This cap closes the end of a prosthetic finger over the knots of its two lines. It has to come off, undamaged, whenever a line is renewed, and hand tools must do. Twenty a year, for dry indoor use.

Take the centre of the finger's end face as datum; the face is 14.5 mm across. Two 2 mm steel dowels stand 5 mm out of it, 4 mm to the left and right. One knot sits on a 4 mm washer, 2.4 mm to the palm side, and stands 3.5 mm high. The other is 2.4 mm to the back, on a 4 mm spring and washer. It stands 7.7 mm high and rises 2.5 mm more as the finger moves.

A rubber pad, 6.5 x 12 x 1.5 mm, is glued on the palm side and presses with about 6 N. One finger in two also gets a nail, shaped to follow the cap's back. The tip may be knocked backward with 50 N.

Removal rules out glue, so the cap is pressed onto the dowels. Its holes are 1.97 mm, 0.03 mm tight, and 6 mm deep, so the cap seats on the finger's face before the dowels bottom. Printing does not hold 0.03 mm: the holes come out a little small, and are reamed to 1.97 mm. A knock at the very tip, 17.5 mm out, levers the cap about its back edge, which a 0.3 mm chamfer brings in to 6.95 mm: 50 x 17.5 / 6.95 = 126 N pulls on the two dowels together. Whether the press fit holds that is to be tested.

The cap is printed in ABS, which is cheap to replace if it wears loose. Inside, a 4.4 mm pocket 10.2 mm deep gives the spring and its knot their full rise, with 0.2 mm of room all round. A coned roof closes it. The fixed knot has a 4 mm deep pocket, joined to the first by a 3 mm slot of the same depth. A depth of 3.5 mm would leave no room over a knot 3.5 mm high, and a thick one would hold the cap off the finger's face; 4 mm leaves 0.5 mm for that and for a sagging roof.

Outside, the round tip is cut by a flat, tilted 10° toward the fingertip. It seats the pad and leaves about 1.2 mm of wall beside the fixed knot.

The part in FreeCAD (millimetres):

```python
"""Finger tip."""

import FreeCAD as App
import Part
from FreeCAD import Vector

SEAM_D, CAP_L = 14.5, 17.5  # diameter at the cap's seam, cap length
SEAM_EDGE = 0.3
DOWEL_L = 6
DOWEL_X = 4
CAP_DOWEL_L, CAP_HOLE = 8, 1.97  # a tip cap is pressed onto two dowels without glue, and is prised off at its seam to renew a line
KNOT_WASHER, KNOT_ROOM, POCKET_D = (4, 1.7, 0.3), (3, 4), 4.4  # under each line's knot: outside, bore, thickness; the room in a cap: width, depth (0.5 over the fixed knot)
SPRING_FITTED = 7.2
SPRING_SEAT = 3
KNOT_H, TAKE_UP = 3.2, 2.5  # the knot on its washer, and how far it rises freely in the cap
SPRING_ROOM = SPRING_FITTED - SPRING_SEAT + KNOT_WASHER[2] + KNOT_H + TAKE_UP
PAD_OUT, PAD_ALONG, PAD_TILT = 0.72, 0.44, 10  # rubber on a flat of the cap, at these shares of its radius and length


def cap_outline():
    rim, top = SEAM_D / 2, CAP_L
    lines = Part.makePolygon([Vector(0, 0, top), Vector(0, 0, 0), Vector(rim - SEAM_EDGE, 0, 0), Vector(rim, 0, SEAM_EDGE)])
    curve = Part.BSplineCurve()
    curve.interpolate(
        Points=[Vector(rim, 0, SEAM_EDGE), Vector(0.9 * rim, 0, 0.5 * top), Vector(0.62 * rim, 0, 0.87 * top), Vector(0, 0, top)],
        InitialTangent=Vector(0, 0, 1),
        FinalTangent=Vector(-1, 0, 0),
    )
    return Part.Face(Part.Wire(lines.Edges + [curve.toShape()]))


def pad_seat():
    return App.Placement(Vector(0, PAD_OUT * SEAM_D / 2, PAD_ALONG * CAP_L), App.Rotation(Vector(1, 0, 0), PAD_TILT - 90))


knot = SEAM_D / 6  # where a line's knot lies, to each side of the axis

cap = cap_outline().revolve(Vector(0, 0, 0), Vector(0, 0, 1), 360)

beyond_pad = Part.makeBox(40, 40, 20, Vector(-20, -20, 0))
beyond_pad.Placement = pad_seat()
cap = cap.cut(beyond_pad)

room = Part.makeBox(KNOT_ROOM[0], 2 * knot, KNOT_ROOM[1], Vector(-KNOT_ROOM[0] / 2, -knot, 0))
room = room.fuse(Part.makeCylinder(POCKET_D / 2, KNOT_ROOM[1], Vector(0, knot, 0))).removeSplitter()
cap = cap.cut(room)

cap = cap.cut(Part.makeCylinder(POCKET_D / 2, SPRING_ROOM, Vector(0, -knot, 0)))
cap = cap.cut(Part.makeCone(POCKET_D / 2, 0.5, POCKET_D / 2, Vector(0, -knot, SPRING_ROOM)))

for x in (-DOWEL_X, DOWEL_X):
    cap = cap.cut(Part.makeCylinder(CAP_HOLE / 2, CAP_DOWEL_L - DOWEL_L / 2 + 1, Vector(x, 0, 0)))

result = cap.removeSplitter()
Part.show(result)
```
